In a centrifuge's lid lock, microswitches sense steel parts that move at a distance from the wall. This part goes between wall and switch and brings the plunger into line.

- The moving parts' middle plane lies 15 mm from the wall. The thinnest of them is 4 mm thick.
- The switch's body is 27.8 × 15.9 × 10.3 mm. Its plunger is 3.2 mm thick and lies in the middle of the 10.3 mm.
- The switch has two 3.1 mm holes, at (-11.1, 5.15) and (11.1, -5.15) mm from the body's middle. The wall has M3 threads to match.
- Some switches are mounted with their other face to the wall, which mirrors the holes.
- One moving part also reaches over the pad. It stops 4.8 mm beyond the body on the plunger's side.
- Bare terminals, 4.8 mm wide, leave one end of the body at mid-thickness.
- Each machine has three such places, so 4,500 are needed a year.

The thickness does the work here. The plunger sits 5.15 mm above the switch's face, so 9.85 mm would put it exactly in the plane. I take 10 mm sheet. The plunger is then 0.15 mm off the middle, and its edge at 1.75 mm still lies on a part that reaches 2 mm to each side. That leaves only 0.25 mm, and acetal sheet is usually sold some tenths of a millimetre too thick, so it has to be planed to 10 mm, +0/-0.2.

The material is acetal. It is stiff enough to be clamped under two small screws, and it does not conduct beneath the bare terminals.

At 34 × 20 mm the pad is 3 mm longer than the switch at each end and 2 mm wider at each side, so the body is supported all over. On the plunger's side this still leaves 2.7 mm to the part that passes over it.

Two 3.4 mm holes let M3 screws through to the wall. Both faces are plain, so the pad is simply turned over where the switch is mirrored, and one shape serves all three places.

The model, in CadQuery:

```python
"""Switch pad.

In plan the origin is the tip of the switch's plunger when it is not pressed, and the plunger points along +Y.
z = 0 is half-way through the pad, so the wall is at 5 mm on one side and the switch at 5 mm on the other.
"""

import cadquery as cq

M3_CLEAR = 3.4
SWITCH_MIDDLE = (-6.3, -15.75)
SWITCH_HOLES = [(-17.4, -10.6), (4.8, -20.9)]
PAD_T = 10

pad = (
    cq.Workplane("XY")
    .center(*SWITCH_MIDDLE)
    .rect(34, 20)
    .extrude(PAD_T / 2, both=True)
    .edges("|Z")
    .fillet(2)
)

holes = (
    cq.Workplane("XY")
    .pushPoints(SWITCH_HOLES)
    .circle(M3_CLEAR / 2)
    .extrude(PAD_T, both=True)
)

result = pad.cut(holes)
```
